A drone's obstacle radar needs a base that carries its module, takes away its 18 W and closes the bottom of its plastic dome. The mounting face is the datum: M4 screws come through it at x = −22, y = ±26 mm into the module, whose lead needs a 14 mm hole at x = −24, y = 0; the module is 84 mm across, weighs 330 g and sits 3 mm up. The dome, 110 mm across, ends 20 mm up, with M3 screws on a 59.5 mm radius at 0, 120 and 240°, and must squeeze a 1.5 mm foam ring, 3.5 mm wide, to 1 mm. A self-adhesive membrane vent, 12 mm across, goes on the mounting face at x = 41, y = 0, where the mount leaves the face free, and needs a 5 mm hole behind it. The base may be mounted upright or on its side, in rain, dust and washing water, and 80,000 are wanted a year.

Heat decides the material: 18 W has to leave through the base, since the dome is plastic. I die-cast a shallow aluminium dish with a 3 mm floor, which the module is bedded on.

The wall is about 2.4 mm thick from floor to lip, and both its faces lean outward by about 3° for draft. Rounded corners help the metal fill.

The lip is 19 mm high and carries the foam ring, which overhangs it by 1.1 mm inside. Three ears outside it have small stops up to 20 mm. The dome's flange lands on these, so the foam is squeezed to 1 mm at any screw torque. The ears are tapped M3.

The floor has two 4.5 mm holes for the module's screws, the 14 mm lead hole, and a 5 mm breather hole at x = 41, which the membrane covers from outside against water and dust. The module's edge covers most of that last hole and leaves a crescent 1.5 mm wide. That is enough for air, but the bedding sealant must be kept off it.

CAD program (CadQuery, mm):

```python
"""Radar base."""

import math
import cadquery as cq


def polar(r, angle):
    return r * math.cos(math.radians(angle)), r * math.sin(math.radians(angle))


CLEAR = {2.9: 3.2, 3: 3.4, 3.5: 3.9, 4: 4.5, 4.2: 4.5, 5: 5.5, 6: 6.6}  # clearance holes
RADAR_D = 110
RADAR_BASE_H = 20
RADAR_FLOOR = 3
RADAR_EARS, RADAR_SCREWS, RADAR_WAY = [polar(59.5, a) for a in (0, 120, 240)], [(-22, -26), (-22, 26)], (-24, 0)
RADAR_LIP, RADAR_VENT = RADAR_BASE_H - 1, (41, 0, 5)  # the lip on which the radome's gasket is squeezed by a third; the breather's place and hole


def turned(*corners, radius):
    """The section (r, z) revolved about z, its bottom edge rounded."""
    solid = cq.Workplane("XZ").polyline(corners).close().revolve(360, (0, 0, 0), (0, 1, 0))
    return solid.faces("<Z").edges().fillet(radius)


def radar_ears(z, height, draft):
    """The ears hang down from z and narrow by draft."""
    x0, x1 = RADAR_D / 2 - 4, RADAR_EARS[0][0] + 4
    section = cq.Sketch().rect(x1 - x0, 8).vertices().fillet(3.5)
    plane = cq.Plane(origin=((x0 + x1) / 2, 0, z), xDir=(1, 0, 0), normal=(0, 0, -1))
    ear = cq.Workplane(plane).placeSketch(section).extrude(height, taper=draft)
    return [ear.rotate((0, 0, 0), (0, 0, 1), k * 360 / len(RADAR_EARS)) for k in range(len(RADAR_EARS))]


def radar_base_casting():
    r = RADAR_D / 2
    base = turned((0, 0), (r - 1, 0), (r, RADAR_LIP), (0, RADAR_LIP), radius=7)
    for ear in radar_ears(RADAR_LIP, 5, 3):
        base = base.union(ear)
    stops = (
        cq.Workplane("XY", origin=(0, 0, RADAR_LIP))
        .pushPoints(RADAR_EARS)
        .circle(3.5)
        .extrude(RADAR_BASE_H - RADAR_LIP, taper=5)
    )
    base = base.union(stops)  # the radome stops on these
    return base.cut(turned((0, RADAR_FLOOR), (r - 3.3, RADAR_FLOOR), (r - 2.4, RADAR_LIP), (0, RADAR_LIP), radius=4))


top = cq.Workplane("XY", origin=(0, 0, RADAR_BASE_H))
floor = cq.Workplane("XY", origin=(0, 0, RADAR_FLOOR))

result = (
    radar_base_casting()
    .copyWorkplane(top)
    .pushPoints(RADAR_EARS)
    .hole(3, 6)
    .copyWorkplane(floor)
    .pushPoints(RADAR_SCREWS)
    .hole(CLEAR[4], RADAR_FLOOR)
    .copyWorkplane(floor)
    .pushPoints([RADAR_WAY])
    .hole(14, RADAR_FLOOR)
    .copyWorkplane(floor)
    .pushPoints([RADAR_VENT[:2]])
    .hole(RADAR_VENT[2], RADAR_FLOOR)
)
```
